- Carries and cools a drone's video transmitter, and closes the electronics bay from below.
- Datum: centre of the top face, z up, sides along x and y, mm.
- Transmitter: up to 30.5 x 32.5 x 14.5 high, lies on top; M2 screws from below on a 20 or a 25.5 square.
- Above the transmitter: the flight board's screws, which end at z = 14.5.
- Frame: four M2 countersunk screws from below at (±17.82, ±17.82), into bosses that end at z = 0.
- Room: 43 square between the duct skirts; the ground is at z −9.
- Air from the propellers and the bay passes underneath in flight.
- As light as possible. Needed: 5,000 a year.

Fins on one face and a shallow bed on the other have the same section all along, so the piece is sawn from a 6063 extrusion and only the corners and holes are milled.

The plate is 40.8 mm square and 1.6 mm thick. A bed 31.2 mm wide and 0.6 mm deep seats the transmitter between two rails and leaves 1 mm of metal under it.

Ten fins, 1.2 mm thick and 2.8 mm high, stand at a pitch of 3.6 mm. All the screws lie in the four corner fields, so the fins are milled away there and form a cross. Four keep their full length and six keep 14.4 mm, together 250 mm. They add 250 × 5.6 = 1,400 mm² to a plate of about 1,660 mm².

The lowest point is z = −4.4, which leaves 4.6 mm to the ground. How warm the transmitter gets is to be tested.

CAD program (CadQuery, mm):

```python
"""Cooling fins."""

import cadquery as cq

M2_CLEAR = 2.2
FLANK_SCREW = (25.2, 0)
STACK = 25.5  # the larger transmitter pattern, M2
VIDEO_PATTERN = 20  # the smaller transmitter pattern, M2
CSK_D = 3.8  # the head of an M2 countersunk screw
SINK_W, SINK_T, SINK_R = 40.8, 1.6, 2.7
VIDEO_BED = (31.2, 0.6)  # width, depth: seats a transmitter of 30.5 x 32.5 x 14.5 clear of the flight board's screws above it
FIN_T, FIN_H, FIN_PITCH, FIN_R, FINS = 1.2, 2.8, 3.6, 0.4, 10


def whole(half):
    """The corners of an outline that is symmetric about x = 0."""
    return [*half, *((-p[0], *p[1:]) for p in reversed(half))]


FIN_XS = [(k - (FINS - 1) / 2) * FIN_PITCH for k in range(FINS)]
FIN_FIELD = 2 * FIN_PITCH  # beyond this in both directions the corners are bare, for screw heads
SINK_HOLES, SINK_SCREWS = ([(u * d / 2, v * d / 2) for d in patterns for u in (1, -1) for v in (1, -1)] for patterns in ((VIDEO_PATTERN, STACK), (FLANK_SCREW[0] * 2**0.5,)))


def sink_section():
    """The extruded section: two rails at z = 0, the transmitter's bed between them, and the fins below."""
    root, tip, (bed, depth) = -SINK_T, -SINK_T - FIN_H, VIDEO_BED
    fins = [(x + side * FIN_T / 2, z) for x in FIN_XS for side, z in ((-1, root), (-1, tip), (1, tip), (1, root))]
    return [*whole([(SINK_W / 2, root), (SINK_W / 2, 0), (bed / 2, 0), (bed / 2, -depth)]), *fins]


# the roots and tips of the fins, without the edges of the rails and the bed
fin_edges = cq.selectors.BoxSelector(
    (FIN_XS[0] - FIN_T, -1, -SINK_T - FIN_H - 0.1),
    (FIN_XS[-1] + FIN_T, 1, -SINK_T + 0.1),
)
blank = cq.Workplane("XY").rect(SINK_W, SINK_W).extrude(-SINK_T - FIN_H).edges("|Z").fillet(SINK_R)

sink = (
    cq.Workplane("XZ")
    .polyline(sink_section())
    .close()
    .extrude(SINK_W / 2, both=True)
    .edges("|Y")
    .edges(fin_edges)
    .fillet(FIN_R)
    .intersect(blank)
)

# bare corners
sink = (
    sink.copyWorkplane(cq.Workplane("XY", origin=(0, 0, -SINK_T)))
    .rarray(SINK_W + 2 * FIN_FIELD, SINK_W + 2 * FIN_FIELD, 2, 2)
    .rect(SINK_W, SINK_W)
    .cutBlind(-FIN_H)
)

# transmitter holes, and screws countersunk from below
sink = (
    sink.copyWorkplane(cq.Workplane("XY"))
    .pushPoints(SINK_HOLES)
    .hole(M2_CLEAR)
    .copyWorkplane(cq.Workplane(cq.Plane((0, 0, -SINK_T), (1, 0, 0), (0, 0, -1))))
    .pushPoints(SINK_SCREWS)
    .cskHole(M2_CLEAR, CSK_D, 90)
)

result = sink
```
